Each side of a toy rover carries a solar panel that folds up and down and can be pulled off. Please design the panel.

It hangs on a fixed lengthwise bar, 3.18 mm across and 15.8 mm long. Datum is the bar's middle. Two knuckles, 4.4 mm across, hold the bar from 2.0 to 4.4 mm on each side of the datum; only the ends beyond are free. The rover's side is 4.1 mm inward from the bar's axis.

Folded down, the panel passes between two wheels, whose edges are 10.4 mm to each side of the datum. Spread, it may reach 23 mm outward. It must stay at any angle by itself. A child may force it with 30 N mm, and nothing may break. 120,000 a year.

Only the bar's ends are free, so the panel has two C clips, each 3.4 mm wide on 3.5 mm of bar. They straddle the knuckles with 0.1 mm of play, which also keeps the panel in place lengthwise.

The seats are 3.08 mm for the 3.18 mm bar, so the clips grip at every angle and slip when forced. The mouth faces the rover and narrows to 2.96 mm; each jaw opens 0.11 mm as it snaps on. The clip's outside is shifted 0.65 mm toward the leaf, which thickens the roots of the jaws.

The leaf is 15.8 mm wide, so it clears each wheel by 2.5 mm, and ends 19.3 mm out. Where the two clips join it, 1.3 mm thick and 6.8 mm wide in all, it sees 30 / 1.92 = 16 MPa.

ABS has the spring for the clips. The injection mould parts through the leaf, and a slide from each side forms a seat.

The model, in FreeCAD:

```python
"""Solar panel. A flat leaf toward -y, with two C clips about the x axis."""

import math
import FreeCAD as App
import Part
from FreeCAD import Vector

PITCH = 8.0
SIDE_PLAY = 0.1
SPRING_GRIP = 0.05  # how far a clip is sprung at rest, a side
BAR_D = 3.18
BAR_SEAT_D = BAR_D - 2 * SPRING_GRIP
EDGE_R = 0.15
CLIP_D = 6.2
CLIP_TIP = 1.7
CLIP_WRAP = 12  # degrees that the seat reaches past the bar's middle
PANEL_T = 1.3
PANEL_Y = (3.7, 19.3)  # from the bar
PANEL_CLIP_D = 5.4
PANEL_CLIP_SHIFT = 0.65  # of its outside toward the leaf, which thickens the roots of its jaws
PANEL_CLIP_W = 3.4
PANEL_CLIP_THROAT = (2.96, 0.7)


def span(studs):
    return studs * PITCH - 2 * SIDE_PLAY


SIDE = span(2) / 2


def polar(radius, angle):
    return radius * math.cos(math.radians(angle)), radius * math.sin(math.radians(angle))


def tangent_point(radius, x, y):
    """Where a line from (x, y) touches a circle about the origin, on its counter-clockwise side."""
    return polar(radius, math.degrees(math.atan2(y, x) + math.acos(radius / math.hypot(x, y))))


def clip_mouth(throat_w, throat_y):
    """The seat of a C clip for the brick system's bar. Toward +x it narrows to a throat, and then flares."""
    jaw = [polar(BAR_SEAT_D / 2, CLIP_WRAP), (throat_w / 2, throat_y), (throat_w / 2 + EDGE_R, CLIP_TIP)]
    jaw += [(CLIP_D, CLIP_TIP), (CLIP_D, CLIP_TIP + CLIP_D)]
    points = [Vector(y, x, 0) for x, y in jaw] + [Vector(y, -x, 0) for x, y in jaw[::-1]]
    opening = Part.Face(Part.makePolygon(points + points[:1])).extrude(Vector(0, 0, PANEL_CLIP_W))
    return Part.makeCylinder(BAR_SEAT_D / 2, PANEL_CLIP_W).fuse(opening)


root, tip = PANEL_Y
y, z = tangent_point(PANEL_CLIP_D / 2, root - PANEL_CLIP_SHIFT, PANEL_T / 2)
y += PANEL_CLIP_SHIFT

panel = Part.makeBox(span(2), tip - root, PANEL_T, Vector(-SIDE, -tip, -PANEL_T / 2))
panel = panel.makeFillet(EDGE_R, [e for e in panel.Edges if e.CenterOfMass.y < -tip + 0.01])

# The clip is drawn in XY, and then turned so that x, y, z become y, z, x
outside = Part.Arc(Vector(-y, z, 0), Vector(PANEL_CLIP_D / 2 - PANEL_CLIP_SHIFT, 0, 0), Vector(-y, -z, 0)).toShape()
leaf_side = Part.makePolygon([
    Vector(-y, -z, 0),
    Vector(-root, -PANEL_T / 2, 0),
    Vector(-root, PANEL_T / 2, 0),
    Vector(-y, z, 0),
])
profile = Part.Face(Part.Wire([outside] + leaf_side.Edges))
clip = profile.extrude(Vector(0, 0, PANEL_CLIP_W)).cut(clip_mouth(*PANEL_CLIP_THROAT))

turn = App.Rotation(Vector(1, 1, 1), 120)
clips = [
    clip.transformed(App.Placement(Vector(x, 0, 0), turn).toMatrix())
    for x in (-SIDE, SIDE - PANEL_CLIP_W)
]

result = panel.multiFuse(clips).removeSplitter()
Part.show(result)
```
